A flush handle on a cabinet door turns a shaft by 90 degrees, and the shaft's inner end is 8 mm square with an M6 thread. Design the piece on that end which holds the door shut and pulls it onto its seal.

From the shaft's axis, a fixed hook 4 mm thick offers a flat inner face from 18 to 36 mm out, where its arm blocks the way. With the door shut, that face is level with a round shoulder on the shaft, and the square stands 3.8 mm beyond this shoulder. Seen from outside the door, with the hook above the shaft, your piece swings in behind the face from the right. The foam seal must be squeezed by 2.5 mm, and pushes back at the latch with about 180 N. The handle is 156 mm long and should need less than 30 N. Dry indoor air, several openings a week, 500 pieces a year.

The door must travel 2.5 mm in the last part of a quarter turn, so the leading edge needs a ramp. I cut a 4 mm plate of S235 by laser and grind a 20 degree ramp, 9 mm wide, along one edge. It rises 3.3 mm, enough to catch the hook before the seal is squeezed. The steel is then tumbled and zinc plated, so the edge slides smoothly.

With friction of 0.2, pushing up the ramp takes about 110 N at 25 mm radius, or some 18 N at the handle.

The piece is 26 mm wide and reaches 32 mm from the axis, which gives 14 mm of overlap on the hook. Its rounded corners swing at 34 mm and miss the hook's arm by 2 mm. The square hole is 8.1 mm for a close fit on the shaft. Beside it, even the 9 mm of full-thickness metal alone would bear the load at about 160 MPa.

The model, in FreeCAD:

```python
"""Cam. Its ground ramp draws the door onto the seal."""

from math import radians, tan
import FreeCAD as App
import Part
from FreeCAD import Vector

CAM_T = 4
CAM_W = 26
CAM_REACH = 32
CAM_SQUARE = 8
RAMP_W = 9
RAMP_ANGLE = 20

cam = Part.makeBox(
    CAM_W, CAM_REACH + CAM_W / 2, CAM_T, Vector(-CAM_W / 2, -CAM_W / 2, 0)
)
upright = [e for e in cam.Edges if e.BoundBox.ZLength > CAM_T / 2]
cam = cam.makeFillet(2, upright)

side = CAM_SQUARE + 0.1
square = Part.makeBox(side, side, CAM_T, Vector(-side / 2, -side / 2, 0))

corner = Vector(-CAM_W / 2, -CAM_REACH, CAM_T)
profile = Part.makePolygon([
    corner,
    corner + Vector(0, 0, -RAMP_W * tan(radians(RAMP_ANGLE))),
    corner + Vector(RAMP_W, 0, 0),
    corner,
])
ramp = Part.Face(profile).extrude(Vector(0, 2 * CAM_REACH, 0))

result = cam.cut(square).cut(ramp)
Part.show(result)
```
